This part joins two hinged blades to a lift motor turning at up to 3,200 rpm, on clockwise and anticlockwise rotors alike, 16,000 a year. From the motor's flat top, 36 mm across, at z 0, a 16 mm pilot stands 3 mm high and four M4 threads lie at (±9, ±9); each blade's root, 20 mm wide and 24 mm high, pivots on a level shoulder bolt, 8 mm by 30 mm long, at x ±33, z 17, and its heel, 19.5 mm from the axis, needs a stop against drooping but room to rise 5 degrees, for which it leans back 5 degrees above the bolt's height. Its upright corners are rounded to 3.6 mm. The heel's middle carries a moulding vestige up to 1 mm high. Each blade pulls outward with 2.9 kN and lifts 82 N, and the motor gives up to 8 N m.

The pull of 2.9 kN doesn't reverse, but it comes and goes with every flight, so fatigue and balance rule. I mill the hub from 7075-T6: it is strong, and cutting keeps both bolt holes at equal distance from the axis.

Each end is a fork with a 20.4 mm slot, which leaves the blade 0.2 mm a side. The 30 mm width matches the bolt's shoulder and makes each cheek 4.8 mm thick. Round the 8.1 mm hole the cheek is 22 mm high, so the net section is 2 × 4.8 × 13.9 = 133 mm², and the stress 22 MPa.

The slot's end wall, at 19.5 mm, is the heel's stop. A blind pocket 1.3 mm deep in it clears the moulding vestige, while the heel still bears on both sides. The slot's corners have a 3.5 mm radius for a sturdy cutter.

A 16 mm bore centres the hub on the pilot. It is symmetrical, so one part serves both directions.

The model, in OpenSCAD:

```openscad
// Propeller hub. The motor's flat top, the brief's z 0, lies at z 76 here.

$fn = 96;
eps = 0.01;

CLEAR = 4.5;  // ISO 273 clearance hole, M4
BLADE_Z = 93;
BLADE_BOLT_X = 33;
BLADE_BOLT = 8;
ROOT_W = 20;
HEEL_X = 19.5;
HUB_Z = 76;
PILOT_D = 16;
PILOT_H = 3;
HUB_W = 30;
HUB_TOP = 99;
KNUCKLE_R = 11;
FORK_PLAY = 0.2;
FORK_R = 3.5;
// a pocket in each fork clears the gate's vestige on the blade's heel
GATE_ROOM = 1.3;
GATE_ROOM_D = 12;
GATE_ROOM_TOP = BLADE_Z + 2;
HUB_SCREWS = [for (x = [9, -9], y = [9, -9]) [x, y]];
KNUCKLE_FILLET = 6.5;

module hub_side() {
    offset(r = -KNUCKLE_FILLET) offset(delta = KNUCKLE_FILLET) {
        polygon([
            [-18, HUB_Z], [18, HUB_Z],
            [BLADE_BOLT_X, BLADE_Z - 9], [BLADE_BOLT_X, HUB_TOP],
            [-BLADE_BOLT_X, HUB_TOP], [-BLADE_BOLT_X, BLADE_Z - 9]
        ]);
        for (x = [BLADE_BOLT_X, -BLADE_BOLT_X])
            translate([x, BLADE_Z]) circle(KNUCKLE_R);
    }
}

// The blade's slot, gate pocket and bolt hole on the +x side
module fork() {
    translate([HEEL_X, -ROOT_W / 2 - FORK_PLAY, HUB_Z])
        linear_extrude(110 - HUB_Z)
            offset(r = FORK_R) offset(delta = -FORK_R)
                square([60 - HEEL_X, ROOT_W + 2 * FORK_PLAY]);

    translate([HEEL_X - GATE_ROOM + GATE_ROOM_D / 2, 0, HUB_Z])
        cylinder(d = GATE_ROOM_D, h = GATE_ROOM_TOP - HUB_Z);

    translate([BLADE_BOLT_X, 0, BLADE_Z])
        rotate([90, 0, 0])
            cylinder(d = BLADE_BOLT + 0.1, h = 2 * HUB_W, center = true);
}

difference() {
    rotate([90, 0, 0])
        linear_extrude(HUB_W, center = true)
            hub_side();

    for (turn = [0, 180])
        rotate([0, 0, turn]) fork();

    translate([0, 0, HUB_Z - eps])
        cylinder(d = PILOT_D, h = PILOT_H + 0.5 + eps);

    for (p = HUB_SCREWS)
        translate([p[0], p[1], HUB_Z - eps])
            cylinder(d = CLEAR, h = HUB_TOP - HUB_Z + 2 * eps);
}
```
